Two ribs carry an uncrewed aircraft's fuselage under its wing. Distances are aft of the leading edge / above the chord line, in mm.

- Skins 0.5 thick; outer face above: 39 at 82, 43 at 164, 27.5 at 287, 9 at 375; below: 12 at 107, 3 at 375. The wing is cut back to 60 here.
- Front fixing: a 6 mm cross plate at 64 to 70. Above height 12 it has shoulders that reach across the rib. In flight it pulls down with 720 N on each rib.
- Rear fixing: a block that grips the rib's sides from 335 to 385. Its bolt, at 375, pulls down with up to 260 N when the tail is worked hard.
- Main spar: 6 mm web centred on 115, slotted from above to mid height, with 20 x 2 strips against both skins.
- Tube, 37 across, at 145 / 15.
- Doubler: 6 mm plywood as high as the rib, glued to its outboard side from the web to 178. The tube passes through it too.
- Two 4 mm leads at 206 / 13.

200 a year.

The front fixing pulls down while the wing lifts, the rear one when the tail is worked hard, and the rib must bring their forces to the spar and the tube. It runs in one piece from 64 to 385 mm, so neither force has to cross a glued joint between ribs.

At the nose a step is cut 6.15 mm deep, down to height 12. The plate's shoulders lie on it, so the 720 N press on wood instead of peeling glue: 720 / (6 × 6) = 20 MPa. Just ahead of the spar the moment is 720 × 45 = 32 N m. About 49 mm of depth is left there, which gives 13 MPa in 6 mm plywood.

The rear force loads the rib harder. At the tube its moment is 260 × 230 = 60 N m, and the hole leaves 9 mm of wood above and 7 mm below, with their middles 45 mm apart. Each takes 1.3 kN, which is 16 MPa in the lower one with the doubler's 6 mm beside the rib's own. At 335, where the block ends, 260 × 40 = 10 N m meet only 20 mm of depth. That gives 25 MPa, nearly twice the front's, which birch plywood stands with its face grain along the rib.

The slot for the web runs from mid height down, so rib and spar interlock and this bending closes the slot onto the web. Notches let the strips pass unbroken. The tube's hole is 37.2 mm, for a close glued fit. The leads share one 14 mm hole.

No lightening holes are cut, since this rib is loaded over its whole length. Laser cutting holds step, slot and tube hole in line.

The part in FreeCAD (millimetres):

```python
"""Fixing rib. Joins both of the wing's fixings to spar and tube: the dowel plate lies on the step in its nose, and the bolt block grips its tail."""

import math
import FreeCAD as App
import Part
from FreeCAD import Vector

WING_WALL = 0.5
PLY_THICK = 6
BOND = 0.15          # glue line
PLAY = 0.2           # in slots and round tabs
WING_UPPER = ((0.002, 0.045), (0.14, 0.125), 0.40, 0.70, 0.21)
WING_LOWER = ((0.001, 0.02), (0.035, 0.035), 0.12, 0.26, 0.035)
EDGE_SHARE = 0.004   # half the trailing edge
CHORD = 410
SPAR_SHARE = 0.28
CENTRE_CAP = (20, 2)
MAIN_TUBE_AT = (-145, 15)
MAIN_SLEEVE_D = 37
LOOM_Y = -206
LOOM_Z = 13
LOOM_D = 14
FIXING_RIB_END = -385
DOWEL_PLATE_Y = -67
DOWEL_PLATE_SEAT = 12


def cuboid(low, high):
    """A square room between two corners."""
    size = Vector(*high) - Vector(*low)
    return Part.makeBox(size.x, size.y, size.z, Vector(*low))


def flank_point(flank, chord, t, inset=0):
    """A flank's curved nose at t from 0 to 1, as (distance aft, height)."""
    first, second, crest, straight, slope = flank
    handles = [(0, 0), first, second, *((s, EDGE_SHARE + slope * (1 - s)) for s in (crest, straight))]
    while len(handles) > 2:
        handles = [(a[0] + t * (b[0] - a[0]), a[1] + t * (b[1] - a[1])) for a, b in zip(handles, handles[1:])]
    (s0, h0), (s1, h1) = handles
    run = math.hypot(s1 - s0, h1 - h0)
    return chord * (s0 + t * (s1 - s0)) + inset * (h1 - h0) / run, chord * (h0 + t * (h1 - h0)) - inset * (s1 - s0) / run


def flank_height(flank, chord, aft, inset=0):
    s, h = flank_point(flank, chord, 1, inset)
    if aft >= s:
        return h - flank[4] * (aft - s)
    low, high = 0, 1
    for _ in range(32):
        t = (low + high) / 2
        low, high = (t, high) if flank_point(flank, chord, t, inset)[0] < aft else (low, t)
    return flank_point(flank, chord, low, inset)[1]


def flank_curve(flank, side, chord, inset):
    """The nose as a smooth cubic spline, and the point where it ends. Both flanks start at the same point."""
    def at(t):
        aft, h = flank_point(flank, chord, t, inset)
        return Vector(-aft, side * h, 0)

    steps = [k / 10 for k in range(11)]
    points = [Vector(-inset, 0, 0)] + [at(t) for t in steps[1:]]
    ways = [(at(t + 0.0001) - at(t - 0.0001)) * 5000 for t in steps]
    # The end tangents stay; those between settle where the curvature is continuous
    for _ in range(40):
        for i in range(1, 10):
            ways[i] = ((points[i + 1] - points[i - 1]) * 30 - ways[i - 1] - ways[i + 1]) * 0.25
    handles = [p + w * (s / 30) for p, w in zip(points, ways) for s in (-1, 1)]
    poles = [points[0], *handles[1:-1], points[-1]]
    curve = Part.BSplineCurve()
    curve.buildFromPolesMultsKnots(poles, [4] + [2] * 9 + [4], steps, False, 3)
    return curve.toShape(), points[-1]


def outline(chord, inset, end):
    """A whole section with its nose at the origin, cut square at end."""
    upper, upper_end = flank_curve(WING_UPPER, 1, chord, inset)
    lower, lower_end = flank_curve(WING_LOWER, -1, chord, inset)
    tail = [Vector(-end, s * flank_height(flank, chord, end, inset), 0) for s, flank in ((1, WING_UPPER), (-1, WING_LOWER))]
    return Part.Wire([upper, *Part.makePolygon([upper_end, *tail, lower_end]).Edges, lower])


def cap_seat(side, flank, y, inset):
    """Room for a spar cap, let into the rib's edge and square to the skin."""
    def z(at):
        return side * flank_height(flank, CHORD, -at)

    lean = math.atan2(z(y + 1) - z(y - 1), 2)
    seat = Vector(y, z(y), 0) - Vector(-math.sin(lean), math.cos(lean), 0) * (side * inset)
    width, height = CENTRE_CAP[0] + 3 * PLAY, 2 * CENTRE_CAP[1] + PLAY
    room = cuboid((-width / 2, -height / 2, -9), (width / 2, height / 2, 9))
    room.Placement = App.Placement(seat, App.Rotation(Vector(0, 0, 1), math.degrees(lean))) * room.Placement
    return room


inset = WING_WALL + BOND
face = Part.Face(outline(CHORD, inset, -FIXING_RIB_END))
face.translate(Vector(0, 0, -PLY_THICK / 2))
blank = face.extrude(Vector(0, 0, PLY_THICK))

main_hole = Part.makeCylinder((MAIN_SLEEVE_D + PLAY) / 2, 18, Vector(*MAIN_TUBE_AT, -9))
loom_hole = Part.makeCylinder(LOOM_D / 2, 18, Vector(LOOM_Y, LOOM_Z, -9))

# The spar's slot runs from mid height down
spar_y = -SPAR_SHARE * CHORD
mid = (flank_height(WING_UPPER, CHORD, -spar_y) - flank_height(WING_LOWER, CHORD, -spar_y)) / 2
slot_width = PLY_THICK + PLAY
slot = cuboid((spar_y - slot_width / 2, mid - 60, -9), (spar_y + slot_width / 2, mid, 9))
caps = [cap_seat(side, flank, spar_y, inset) for side, flank in ((1, WING_UPPER), (-1, WING_LOWER))]

nose = DOWEL_PLATE_Y + PLY_THICK / 2
front = cuboid((nose, -60, -9), (10, 60, 9))
step = cuboid((nose - PLY_THICK - BOND, DOWEL_PLATE_SEAT, -9), (10, 60, 9))

result = blank
for room in (main_hole, loom_hole, slot, *caps, front, step):
    result = result.cut(room)
result = result.removeSplitter()
Part.show(result)
```
